- Base of a small powered slide that trims a welding head's position. Datum: its mounting face.
- Mount: four M12 on a 60 mm square.
- Saddle: 88.9 mm long and wide, with its underside 15 mm and its top 65.8 mm above the datum. It needs at least 100 mm of travel.
- The saddle runs on two 16 mm ground rods, 60 mm apart, 31 mm above the datum. A 12 mm lead screw lies midway between them.
- The screw's gear motor sits outside one end, with four M5 on 40 x 24 mm.
- An M8 x 1 switch senses the saddle from below near either end.
- Load: about 40 kg, 250 mm out from the datum, in any direction.
- The next unit bolts to the saddle's top and must pass over everything. 120 a year.

The slide needs a floor and two upright ends in one stiff piece. No rolled channel measures 241.3 x 50.8 mm with 12.7 mm walls, so the frame is milled from hot-rolled flat bar, 88.9 x 50.8 mm, sawn 241.3 mm long. A slot across the bar, 215.9 mm long and 38.1 mm deep, leaves floor and ends 12.7 mm thick. That turns 5.7 of the 8.6 kg into chips, but it needs no welding and so no straightening. S235 is ample.

Between the ends there are 215.9 mm. Less the saddle, that is 127 mm of travel, enough to set the switches inside the hard stops. The ends are 50.8 mm high, 15 mm below the saddle's top, so the next unit passes over them. The floor clears the saddle by 2.3 mm.

The rod holes are reamed through both ends, which lines them up, and M5 set screws from above hold the rods at one end. The other end has a 14 mm hole for the lead screw and the motor's threads. The M12 mounting holes are countersunk, because the saddle runs over them. Two M8 x 1 threads in the floor take the switches.

The model, in CadQuery:

```python
"""Slide frame. The slide runs along x; its motor is at +x."""

import cadquery as cq

CLEAR = {4: 4.5, 5: 5.5, 6: 6.6, 8: 9, 10: 11, 12: 13.5, 16: 17.5, 20: 22}
SUNK_HEAD = 2.24  # ISO 10642, times the thread's diameter
MOUNT_SCREWS = 60  # the head's mount: four M12, 60 apart
SLIDE_L, SLIDE_W, SLIDE_H, SLIDE_T = 241.3, 88.9, 50.8, 12.7
ROD_D = 16
ROD_Y = 30
ROD_Z = 31
LEAD_HOLE = 14
SLIDE_MOTOR_SCREWS = (40, 24)
SLIDE_SWITCH_X = 96
ROD_SCREW_X = (SLIDE_T - SLIDE_L) / 2
SIDES = (-1, 1)

motor_end = cq.Workplane("YZ", origin=(SLIDE_L / 2, 0, ROD_Z))
floor = cq.Workplane("XY", origin=(0, 0, SLIDE_T))
top = cq.Workplane("XY", origin=(0, 0, SLIDE_H))

frame = (
    cq.Workplane("XY")
    .box(SLIDE_L, SLIDE_W, SLIDE_H, centered=(True, True, False))
    .cut(floor.box(SLIDE_L - 2 * SLIDE_T, SLIDE_W, SLIDE_H, centered=(True, True, False)))
)
frame = (
    frame.copyWorkplane(motor_end)
    .pushPoints([(s * ROD_Y, 0) for s in SIDES])
    .hole(ROD_D)
    .pushPoints([(0, 0)])
    .hole(LEAD_HOLE, SLIDE_T)
    .rarray(*SLIDE_MOTOR_SCREWS, 2, 2)
    .hole(5, SLIDE_T)
)
frame = (
    frame.copyWorkplane(top)
    .pushPoints([(ROD_SCREW_X, s * ROD_Y) for s in SIDES])
    .hole(5, SLIDE_H - ROD_Z)
)
frame = (
    frame.copyWorkplane(floor)
    .pushPoints([(s * SLIDE_SWITCH_X, 0) for s in SIDES])
    .hole(8, SLIDE_T)
    .rarray(MOUNT_SCREWS, MOUNT_SCREWS, 2, 2)
    .cskHole(CLEAR[12], SUNK_HEAD * 12, 90, SLIDE_T)
)

result = frame
```
